In a caulking gun this part pushes a notched 7 mm rod forward when the trigger is squeezed, with up to 1,160 N along the rod. It swings on a 4 mm pin between trigger cheeks 14 mm apart; the pin travels 10 to 11.6 mm below the rod's axis, and the pushing edge must stand 17.6 mm ahead of the pin when the trigger is open. The notches, on the rod's underside, are 1.5 mm deep, with a narrow floor straight across the rod, 2 mm from its axis, and a steep face to push on; a light spring lifts the part from below, and turning the rod must be able to press it down out of the notch. The rod is not hardened, nothing is lubricated, and the yearly number is 200,000.

The edge meets the tooth almost along a line and clicks over the ramps thousands of times, so it has to be hard. I stamp and fold the pawl from 1.4 mm C45, harden it, grind its edge, then zinc plate and bake it.

The edge is 20 mm from the pin along the web, which puts it 17.6 mm ahead when it stands in a notch. The tongue is 6.5 mm wide and covers the notch floor's 5.7 mm. At its root the push runs 0.8 mm off the sheet's centre, which gives about 620 MPa. Unhardened sheet would bend there.

Two ears with 4.2 mm holes spread the load on the pin. They are 13.5 mm over their outsides, for 0.25 mm a side in the trigger, and 10.7 mm apart inside, so they pass on either side of the rod. The bends have a 2.1 mm inside radius, one and a half thicknesses, to suit carbon steel. The spring's leg lies under the web.

The part in CadQuery (millimetres):

```python
"""Drive pawl."""

import cadquery as cq

PIN_D = 4
PLAY = 0.2
PAWL_T, PAWL_R, PAWL_DROP, WEB_FROM, WEB_TO, LOBE = 1.4, 2.1, 1.4, 6.3, 15.5, 4.4
PAWL_L = 20
DRIVE_W = 13.5
EDGE_LAND = 0.3
EAR_FOOT = PAWL_R - PAWL_DROP
EAR = [(WEB_TO, EAR_FOOT), (WEB_TO, 4, 2), (6.5, 9.5, 5), (-LOBE, 3.7, 4), (-LOBE, -LOBE, 4),
       (LOBE, -LOBE, 4), (LOBE, 1.6, 0.8), (WEB_FROM, 1.6, 0.8), (WEB_FROM, EAR_FOOT)]

width = DRIVE_W

half, under, corner = width / 2, -PAWL_DROP - PAWL_T, PAWL_R + PAWL_T

web = (
    cq.Workplane("YZ", origin=(WEB_FROM, 0, 0))
    .moveTo(-half, EAR_FOOT + 1)
    .vLineTo(EAR_FOOT)
    .tangentArcPoint((corner, -corner))
    .hLineTo(half - corner)
    .tangentArcPoint((corner, corner))
    .vLineTo(EAR_FOOT + 1)
    .hLine(-PAWL_T)
    .vLineTo(EAR_FOOT)
    .tangentArcPoint((-PAWL_R, -PAWL_R))
    .hLineTo(corner - half)
    .tangentArcPoint((-PAWL_R, PAWL_R))
    .vLineTo(EAR_FOOT + 1)
    .close()
    .extrude(WEB_TO - WEB_FROM)
)

ear = (
    cq.Workplane("XZ", origin=(0, -half, 0))
    .polyline([c[:2] for c in EAR])
    .close()
    .extrude(-PAWL_T)
)
for x, z, radius in [c for c in EAR if len(c) > 2]:
    ear = ear.edges("|Y").edges(cq.NearestToPointSelector((x, -half + PAWL_T / 2, z))).fillet(radius)
ear = ear.faces("<Y").workplane(origin=(0, 0, 0)).hole(PIN_D + PLAY)

# the tongue, its edge ground at 45 degrees
tongue = (
    cq.Workplane("XZ")
    .polyline([(WEB_TO, under), (PAWL_L - PAWL_T + EDGE_LAND, under), (PAWL_L, -PAWL_DROP - EDGE_LAND),
               (PAWL_L, -PAWL_DROP), (WEB_TO, -PAWL_DROP)])
    .close()
    .extrude(half - corner, both=True)
)

result = web.union(ear).union(ear.mirror("XZ")).union(tongue)
```
